The carabiner lever of a rope grab pivots on this pin, which can be held at one end only because the front plate above it swings away. The lever has a 6 mm bore and a counterbore 7.6 mm wide and 1.4 mm deep in its top, which stands 6.8 mm above the back plate's floor; nothing may rise above that top. The back plate is 7 mm thick here and can be drilled from either side. With a 100 kg user the pull of the carabiner and the push of the rope add up to about 1.9 kN in mid-travel, and could reach 2.6 kN at the very end, acting 3.7 mm above the floor; the pin must not stay bent. Harder pulls are shared by the plates. It lives outdoors, and 10,000 a year are needed.

A pin held at one end bends most where it enters the plate. Here that is 1.9 x 3.7 = 7 Nm, which gives about 350 MPa in a 5.88 mm shank. Drawn stainless 304 bar with a proof stress of 400 MPa carries that. At 2.6 kN the surface would see over 480 MPa and begin to yield. The lever's bore allows no thicker pin, so a load test must show that no bend stays.

The full shank must therefore continue into the plate. If it stepped down to the 5 mm rivet tail at the floor, the stress there would be about 570 MPa. I seat it 3.5 mm deep in a 5.9 mm hole, with a conical shoulder that matches a 118 degree drill point. Only below that does it narrow to the tail, which is riveted into a 7.5 mm head.

The top head is 7 mm across and 1.1 mm thick. It sinks into the lever's counterbore with 0.3 mm of end play and finishes flush. The pin is turned in one piece.

The model, in FreeCAD:

```python
"""Lever pin, as riveted. It stands on its rivet head at z = 0; the back plate's floor is at z = 8.2."""

from math import radians, tan
import FreeCAD as App
import Part
from FreeCAD import Vector

RIVET_H = 1.2
BACK_T = 3.5
STEP = 3.5
FIT = 0.1
HARD_FIT = 0.12
BACK_Z, FACE_Z = RIVET_H, RIVET_H + BACK_T
FLOOR_Z = FACE_Z + STEP
LEVER_BORE = 6
LEVER_HEAD_D = 7
LEVER_HEAD_T = 1.1
SEAT_DEPTH, DRILL_POINT = 3.5, 118  # the lever pin's full shank stands so deep in the back plate
LEVER_RIVET = (5, 7.5)
RIVET_PLAY, RIVET_BEVEL = 0.1, 0.4  # what a tail is under its hole until it is set; edge of the set head
LEVER_T = 6.2
LEVER_GAP = 0.6
LEVER_Z = FLOOR_Z + LEVER_GAP
SEAT_Z = FLOOR_Z - SEAT_DEPTH
SEAT_D, LEVER_TOP = LEVER_BORE - FIT, LEVER_Z + LEVER_T
SEAT_CONE = (SEAT_D - LEVER_RIVET[0]) / 2 / tan(radians(DRILL_POINT / 2))
LEVER_PIN = (LEVER_RIVET, [(LEVER_BORE - HARD_FIT, SEAT_Z), (LEVER_HEAD_D, LEVER_TOP - LEVER_HEAD_T)], LEVER_TOP, 0.2, SEAT_CONE)


def tail_length(rivet, shoulder_z):
    """How far the unset tail stands out of the plate: the metal that swells it tight in its hole and forms the head."""
    hole, head = rivet
    tail = hole - RIVET_PLAY
    return round((head ** 2 * RIVET_H - 2 * head * RIVET_BEVEL ** 2 + (hole ** 2 - tail ** 2) * (shoulder_z - BACK_Z)) / tail ** 2, 2)


def pin(rivet, steps, top, bevel, cone, riveted):
    """A stepped pin whose tail is riveted behind the back plate."""
    if riveted:
        r, head_r = rivet[0] / 2, rivet[1] / 2
        points = [(0, 0), (head_r - RIVET_BEVEL, 0), (head_r, RIVET_BEVEL), (head_r, BACK_Z), (r, BACK_Z)]
    else:
        r, tip = (rivet[0] - RIVET_PLAY) / 2, BACK_Z - tail_length(rivet, steps[0][1])
        points = [(0, tip), (r, tip)]
    for d, z in steps:
        points += [(r, z - cone), (d / 2, z)]
        r, cone = d / 2, 0
    points += [(r, top - bevel), (r - bevel, top), (0, top)]
    profile = Part.makePolygon([Vector(x, 0, z) for x, z in points + points[:1]])
    return Part.Face(profile).revolve(Vector(0, 0, 0), Vector(0, 0, 1), 360)


riveted = True

result = pin(*LEVER_PIN, riveted)
Part.show(result)
```
